Our cargo drone stands on two sprung legs, one ahead of the other, each reaching from foot to foot across the pod. Please design this spring; the same one serves front and rear, so 80 a year.

Heights are from the ground, widths from the aircraft's centre line. Two rubber-lined clamps, each 12 mm wide, hold the spring at 52 mm to either side, with its top face at 187 mm. It passes through a slot in the belly 27 mm wide, fore and aft, and 186 mm long across the pod. Just past the slot's ends it runs about 2.5 mm below the belly skin. Each end finishes 13 mm above the ground in a shoe that slides on the pad. The feet should stand at least 350 mm apart.

The worst case is the front leg in a level touchdown at 1.5 m/s with the aircraft at 39 kg. It must absorb 25 J and return to shape. Grass, rain and sun are normal.

A spring's energy depends on allowable stress and on volume, so I use solid 7075-T6 bar, 24 mm wide and 10 mm deep, in one piece from foot to foot.

With its 3 mm corners the section modulus is about 370 mm³. At 500 MPa it carries 185 N m. The foot lies 155 mm outside the clamp, which gives 1,200 N and about 23 mm of travel. Two feet store 2 × ½ × 1,200 × 0.023 = 28 J against the 25 J asked. A bar 8 mm deep would store only about 22 J.

The 500 MPa is this alloy's typical yield, with nothing in hand. Bar that only just meets a guaranteed 460 MPa would store about 23 J before it took a set, so the bar must be bought with a certificate showing a yield of at least 500 MPa.

The middle is straight for 194 mm, for the clamps. Each side then bends through 77° and runs straight for 104 mm, splayed 13° from upright, so that the feet stand about 413 mm apart.

A belly slot of 186 mm is too short for this spring. At full load the bar tilts by about 0.07 rad at each clamp, and at the slot's ends, 41 mm further out, it rises about 4 mm where it has only 2.5 mm, so it would strike the skin. I therefore ask the designer of the belly shell to cut the slot for each leg 200 mm long, 7 mm more at each end, and still 27 mm wide; that leaves about 3 mm clear at full load. The model below holds only the spring's shape: the slot belongs to the shell, and the certified yield to the order for the bar.

The bends have a centre-line radius of 87 mm, more than eight times the depth. That is near the limit for bending this alloy hard, so a trial bend comes first. There are no holes to start cracks. The finish is air-dried paint, since an oven would soften the bar.

The model, in OpenSCAD:

```openscad
// Leg bow.

$fn = 96;

LEG_SECTION = [10, 24];
LEG_CORNER = 3;
LEG_TOP = 187;
LEG_FLAT = 97;
LEG_RADIUS = 87;
LEG_BEND = 77;
LEG_STRAIGHT = 104;
LEG_SPLAY = 90 - LEG_BEND;
KNEE = [LEG_FLAT + LEG_RADIUS * sin(LEG_BEND),
        LEG_TOP - LEG_SECTION[0] / 2 - LEG_RADIUS * (1 - cos(LEG_BEND))];
ANKLE = [KNEE[0] + LEG_STRAIGHT * sin(LEG_SPLAY),
         KNEE[1] - LEG_STRAIGHT * cos(LEG_SPLAY)];
BEND_STEPS = 77;

top = LEG_TOP - LEG_SECTION[0] / 2;

// Points of a rounded rectangle, counterclockwise
function rounded_rectangle(size, r) = [
    for (q = [0:3], i = [0:$fn / 4])
        let (
            sx = (q == 0 || q == 3) ? 1 : -1,
            sy = q < 2 ? 1 : -1,
            a = 90 * q + 360 * i / $fn
        )
        [sx * (size[0] / 2 - r) + r * cos(a),
         sy * (size[1] / 2 - r) + r * sin(a)]
];

// Sweeps a section along stations [x, z, tilt] in the XZ plane
module sweep(section, path) {
    n = len(section);
    m = len(path);
    polyhedron(
        points = [
            for (s = path, p = section)
                [s[0] + p[0] * sin(s[2]), p[1], s[1] + p[0] * cos(s[2])]
        ],
        faces = concat(
            [[for (i = [n - 1:-1:0]) i]],
            [
                for (s = [0:m - 2], i = [0:n - 1])
                    let (j = (i + 1) % n)
                    [s * n + i, s * n + j, (s + 1) * n + j, (s + 1) * n + i]
            ],
            [[for (i = [0:n - 1]) (m - 1) * n + i]]
        ),
        convexity = 4
    );
}

// Right half of the path: bend, then straight leg
half_path = concat(
    [
        for (i = [0:BEND_STEPS])
            let (a = LEG_BEND * i / BEND_STEPS)
            [LEG_FLAT + LEG_RADIUS * sin(a), top - LEG_RADIUS * (1 - cos(a)), a]
    ],
    [[ANKLE[0], ANKLE[1], LEG_BEND]]
);

// Whole path, from the left ankle to the right one
bow_path = concat(
    [
        for (i = [len(half_path) - 1:-1:0])
            [-half_path[i][0], half_path[i][1], -half_path[i][2]]
    ],
    half_path
);

sweep(rounded_rectangle(LEG_SECTION, LEG_CORNER), bow_path);
```
